Please design one half-shell of a robot's upper arm cover, the half toward -y. It fits both arms: 40 a year. The datum is the shoulder's centre; z points up the hanging arm, -x is forward.

- Fixing: an aluminium plate, outer face at y -27, with M3 threads at x 4, z -202 and -257.
- Contents reach x ±34, and 39 from the arm's axis at one corner, toward -x and +y.
- Above, a round neck of 62 ends at z -72, and a wider block starts at -46. The cover turns ±60 degrees about z under them.
- The elbow axis is at z -315, with an M4 pivot screw whose head reaches y -30 and must stay reachable.
- The forearm bends forward 0 to 90 degrees. Its cover is 29 half wide, and cut away within 28.6 of the elbow axis. Its front edge slopes at 45 degrees, 12.5 from the elbow axis; its rear edge lies 23 below the axis.
- Edges that close on each other stay 25 apart.
- The chest is 60 from the arm's axis where the cover comes nearest. The arm swings out sideways, 0 to 70 degrees, and comes back down beside it.

Guests will touch it.

The finger gap sets the lower edge. In front I cut it at 45 degrees, 12.5 mm from the elbow axis, so that at full bend it lies parallel to the forearm's edge and 25 away. Behind, it ends 2 above the axis, which leaves 25 to the forearm's edge when the arm is straight. Between them an ear of 24 radius covers the pivot, with a 10 mm hole for the key.

With the chest at 60 from the arm's axis, the finger gap beside it is missed. When the raised arm comes down, the half that faces the chest stops 60 - 40 = 20 from it, and only 16 with the cover turned 45 degrees, where its corner reaches 44. A slimmer shell can't cure this, as the contents' own corner reaches 39 toward the chest when the left arm is turned 57 degrees: the shoulder's centre has to move out. I ask the designer of the shoulder yoke, which carries the arm, to make it 10 longer. The chest is then 70 from the arm's axis, which leaves 70 - 40 = 30, and 70 - 44 = 26 with the cover turned. The cover keeps its shape, as it is drawn from the shoulder's centre.

The shell is sintered PA12, 2 mm thick, filled and painted. No tool is needed, and the bosses grow with the skin. It is widest near z -130, about 83 by 80 over both halves, which clears the drives. The top edge at z -48 stays 2 below the shoulder block.

Two 11 mm bosses stand on the plate and give each M3 screw 5 mm of grip. The heads sit in recesses, one round and one oblong. A rib near z -116 rests on the plate, so that a squeeze above the screws doesn't push the wall in.

The part in FreeCAD (millimetres):

```python
"""Left upper arm cover."""

import math

import FreeCAD as App
import Part
from FreeCAD import Vector

LEFT = Vector(0, -1, 0)
FAR = 400
UPPER_ARM = 315
UPPER = ((-350, -33, 33, 33, 2.7, 2.7), (-315, -34, 34, 33, 2.7, 2.7), (-260, -37, 37, 35.5, 2.6, 2.6), (-200, -39.5, 39.5, 38, 2.6, 2.6),
         (-130, -41.5, 41.5, 40, 2.6, 2.6), (-75, -41.5, 41.5, 40, 2.6, 2.6), (-55, -40.5, 40.5, 38.5, 2.6, 2.6), (-40, -38, 38, 35, 2.5, 2.5))
LIMB_WALL = 2
SEAM = 0.2
FINGER_GAP = 25  # by ISO 13854: left between the covers' edges in front of the bent elbow and behind the straight one, and under the jaw at full nod
CLEAR = {3: 3.4}
ALLOY = 3
FORK = 24
ARM_COVER_RECESSES = ((11, 11), (16, 7))  # wide and high: a round one and an oblong one for the screws
ARM_COVER_TOP = -48
ARM_COVER_SCREWS = ((4, -202), (4, -257))
ARM_COVER_GRIP = 5
ELBOW_EAR = 24


def rounds(spots, d, start, end):
    """Holes or bosses at spots, from start to end along the way out."""
    return [Part.makeCylinder(d / 2, end - start, point + LEFT * start, LEFT) for point in spots]


def polar(r, angle):
    return r * math.cos(math.radians(angle)), r * math.sin(math.radians(angle))


def spread(start, end, count):
    return tuple(start + (end - start) * k / (count - 1) for k in range(count))


def row_at(rows, z):
    """The row at height z, on curves that pass through the given rows and never overshoot them."""
    k = min(max(sum(r[0] <= z for r in rows) - 1, 0), len(rows) - 2)
    step = rows[k + 1][0] - rows[k][0]
    t, out = (z - rows[k][0]) / step, []
    for i in range(1, len(rows[0])):
        before, here, after = ((rows[j + 1][i] - rows[j][i]) / (rows[j + 1][0] - rows[j][0]) for j in (max(k - 1, 0), k, min(k + 1, len(rows) - 2)))
        p, q = (2 * a * here / (a + here) if a * here > 0 else 0 for a in (before, after))
        out.append((1 + 2 * t) * (1 - t) ** 2 * rows[k][i] + t * (1 - t) ** 2 * step * p + t * t * (3 - 2 * t) * rows[k + 1][i] + t * t * (t - 1) * step * q)
    return out


def skin_point(rows, z, angle):
    """The skin at height z and an angle from the front (0) over the right side (90) to the back (180)."""
    front, back, half, n_front, n_back = row_at(rows, z)
    c, s = polar(1, angle)
    n = n_front if c > 0 else n_back
    full = (abs(c) ** n + abs(s) ** n) ** (-1 / n)
    return Vector((front if c > 0 else back) * abs(c) * full, half * s * full, z)


def skin_normal(rows, z, angle):
    up = skin_point(rows, z + 0.5, angle) - skin_point(rows, z - 0.5, angle)
    along = skin_point(rows, z, angle + 0.5) - skin_point(rows, z, angle - 0.5)
    normal = up.cross(along)
    normal.normalize()
    return normal


def contour(rows, z, angles, depth):
    """Points of the section at z that lie depth under the skin."""
    points = []
    for angle in angles:
        normal = skin_normal(rows, z, angle)
        across = Vector(normal.x, normal.y, 0)
        points.append(skin_point(rows, z, angle) - across * (depth / (1 - normal.z ** 2)))
    return points


def spline(points):
    curve = Part.BSplineCurve()
    curve.interpolate(Points=points, Parameters=[float(k) for k in range(len(points))])
    return curve.toShape()


def line(a, b):
    return Part.LineSegment(a, b).toShape()


def layer(rows, heights, angles, outer, inner=None):
    """A piece of wall that follows the skin between two depths; with no inner depth it is solid to its chord."""
    wires = []
    for z in heights:
        a = contour(rows, z, angles, outer)
        if inner is None:
            back = [line(a[-1], a[0])]
        else:
            b = contour(rows, z, angles, inner)
            back = [line(a[-1], b[-1]), spline(b[::-1]), line(b[0], a[0])]
        wires.append(Part.Wire([spline(a), *back]))
    return Part.makeLoft(wires, True, False, False, 8)


CREASE_Z, ELBOW_HEM = FINGER_GAP / math.sqrt(2), 2


def cover_recesses(start, more):
    y, prisms = -(FORK + ALLOY + start), []
    for (x, z), (width, height) in zip(ARM_COVER_SCREWS, ARM_COVER_RECESSES):
        r = (height + more) / 2
        if width == height:
            prisms.append(Part.makeCylinder(r, 20, Vector(x, y, z), LEFT))
            continue
        c = (width - height) / 2
        a, b = Vector(x - c, y, z + r), Vector(x + c, y, z + r)
        d, e = Vector(x + c, y, z - r), Vector(x - c, y, z - r)
        outline = Part.Wire([
            line(a, b),
            Part.Arc(b, Vector(x + c + r, y, z), d).toShape(),
            line(d, e),
            Part.Arc(e, Vector(x - c - r, y, z), a).toShape(),
        ])
        prisms.append(Part.Face(outline).extrude(LEFT * 20))
    return prisms


def cover_outline(elbow):
    """The cover's side view, from the seam outwards; it ends in an ear round the elbow."""
    # where the slanted edge and the hem meet the ear
    slant = (math.sqrt(2 * ELBOW_EAR ** 2 - CREASE_Z ** 2) - CREASE_Z) / 2
    hem = math.sqrt(ELBOW_EAR ** 2 - ELBOW_HEM ** 2)
    ear_start = Vector(-slant, -SEAM, elbow + CREASE_Z + slant)
    ear_end = Vector(hem, -SEAM, elbow + ELBOW_HEM)
    corners = [
        ear_end,
        Vector(60, -SEAM, elbow + ELBOW_HEM),
        Vector(60, -SEAM, ARM_COVER_TOP),
        Vector(-60, -SEAM, ARM_COVER_TOP),
        Vector(-60, -SEAM, elbow + 60 + CREASE_Z),
        ear_start,
    ]
    edges = [line(a, b) for a, b in zip(corners, corners[1:])]
    edges.append(Part.Arc(ear_start, Vector(0, -SEAM, elbow - ELBOW_EAR), ear_end).toShape())
    return Part.Face(Part.Wire(edges)).extrude(LEFT * FAR)


def make_upper_arm_cover():
    """The half on the left side; both arms take the same two."""
    spots = [Vector(x, -(FORK + ALLOY), z) for x, z in ARM_COVER_SCREWS]
    heights, elbow = spread(-350, -40, 22), -UPPER_ARM
    angles = spread(-180, 0, 21)
    cover = layer(UPPER, heights, angles, 0, LIMB_WALL)

    inside = layer(UPPER, heights, angles, LIMB_WALL / 2)
    bosses = [
        boss.fuse(seat).common(inside)
        for boss, seat in zip(rounds(spots, 11, 0, 5), cover_recesses(ARM_COVER_GRIP - LIMB_WALL, 2 * LIMB_WALL))
    ]
    rest = Part.makeBox(8, 50 - FORK - ALLOY, 18, Vector(-4, -50, -125))  # a rest on the arm plate
    bosses.append(rest.common(inside))
    for boss in bosses:
        cover = cover.fuse(boss)
    cover = cover.removeSplitter()

    cover = cover.common(cover_outline(elbow))
    # the screw holes run on into the recesses
    for hole in rounds(spots, CLEAR[3], -1, ARM_COVER_GRIP + 1):
        cover = cover.cut(hole)
    for recess in cover_recesses(ARM_COVER_GRIP, 0):
        cover = cover.cut(recess)
    return cover.cut(Part.makeCylinder(10 / 2, FAR, Vector(0, 0, elbow), LEFT))


result = make_upper_arm_cover()
Part.show(result)
```
